- Four of these hang a toy pram's body from its springs; 8,000 a year.
- Datum: the axis of the pin at the spring end.
- Spring end: an eye, 15 mm wide and 10.4 mm outside diameter, on a 6 mm pin that must be held on both sides of the eye. The pin has 19.4 mm between head and washer.
- Body end: a 6 mm journal, parallel to the pin and 60.2 mm away. It is 13 mm long, between an 8 mm shoulder and a 10 mm nut.
- The body's wall is 19 mm to one side of the link's middle plane.
- Load: always a pull, about 48 N with a doll aboard and about 90 N when the handle is pressed until the pram tips. The link swings as the body rocks.
- In plain sight, in the wet, without oil.

The pin wants two cheeks and the journal one bearing, so the link is a channel that straddles the eye and narrows to a curl. Both come from one blank of 1.5 mm DC01 sheet, cut, bent and chromed, with no weld.

The cheeks are 16 mm apart, which leaves 0.5 mm on each side of the eye. At 19 mm overall they turn freely within the pin's 19.4. The web runs 6.6 mm from the pin's axis and clears the eye by 1.4 mm. The cheeks taper away toward the journal, where the curl needs flat strip.

The curl is 12 mm wide, for 1 mm of end play, and 6.4 mm in the bore. The flat strip beside it is the weakest place: 90 N acts up to 4.5 mm off the strip's middle, and bending and pull together give about 95 MPa. That is below this sheet's yield, so the curl stays closed.

CAD program (FreeCAD, mm):

```python
"""Link. A tapered channel that straddles the spring's eye; its web curls round the cross rod."""

from math import cos, radians, sin, sqrt

import FreeCAD as App
import Part
from FreeCAD import Vector


def xz(x, z):
    return Vector(x, 0, z)


def way(angle):
    """The direction at this angle in side view."""
    return xz(cos(radians(angle)), sin(radians(angle)))


PLATE_T = 2
EYE_BORE = 6.4
CLIP_BORE = 8.4
CLIP_OUT = CLIP_BORE / 2 + PLATE_T
LINK_PIN = xz(260, 429)
LINK_T, LINK_WEB, LINK_IN, LINK_END, CURL_W = 1.5, 6.6, 8, 6.5, 12
FLOOR_SEAT = xz(202, 417)
FLOOR_SLOPE = 6
CROSS_ROD = FLOOR_SEAT - way(FLOOR_SLOPE + 90) * CLIP_OUT
LINK_L = sqrt((LINK_PIN - CROSS_ROD).Length ** 2 - (LINK_WEB - EYE_BORE / 2) ** 2)
JOURNAL_HOLE = 6.3


def slab(wire, width):
    """A side-view outline made solid, centred on y = 0."""
    solid = Part.Face(wire).extrude(Vector(0, width, 0))
    return solid.translated(Vector(0, -width / 2, 0))


def block(side, web, radius):
    """A long bar with its two upper edges rounded."""
    bar = Part.makeBox(2 * LINK_L, 2 * side, web + 8, Vector(-LINK_L, -side, -8))
    upper = [
        e for e in bar.Edges
        if e.BoundBox.ZMin > web - 0.1 and e.BoundBox.XLength > 1
    ]
    return bar.makeFillet(radius, upper)


def curled(length, inner, width):
    """A straight that comes in along -x and curls three quarters round the origin."""
    outer = inner + LINK_T
    mid = -sqrt(0.5)
    outline = [
        Part.LineSegment(xz(length, outer), xz(0, outer)),
        Part.Arc(xz(0, outer), xz(mid * outer, mid * outer), xz(outer, 0)),
        Part.LineSegment(xz(outer, 0), xz(inner, 0)),
        Part.Arc(xz(inner, 0), xz(mid * inner, mid * inner), xz(0, inner)),
        Part.LineSegment(xz(0, inner), xz(length, inner)),
        Part.LineSegment(xz(length, inner), xz(length, outer)),
    ]
    return slab(Part.Wire([c.toShape() for c in outline]), width)


neck = 9 - LINK_L
channel = block(LINK_IN + LINK_T, LINK_WEB + LINK_T, 2 * LINK_T).cut(
    block(LINK_IN, LINK_WEB, LINK_T)
)
flank = slab(
    Part.makePolygon([
        xz(neck, 9),
        xz(neck, 2),
        xz(LINK_END, -LINK_END - 1.2),
        xz(LINK_END, 9),
        xz(neck, 9),
    ]),
    40,
)
flank = flank.makeFillet(
    LINK_END, [e for e in flank.Edges if e.BoundBox.ZMax < -LINK_END - 1]
)
journal = Part.makeCylinder(JOURNAL_HOLE / 2, 60, Vector(0, -30, 0), Vector(0, 1, 0))
curl = curled(9, EYE_BORE / 2, CURL_W).translated(xz(-LINK_L, LINK_WEB - EYE_BORE / 2))

result = channel.common(flank).cut(journal).fuse(curl).removeSplitter()
Part.show(result)
```
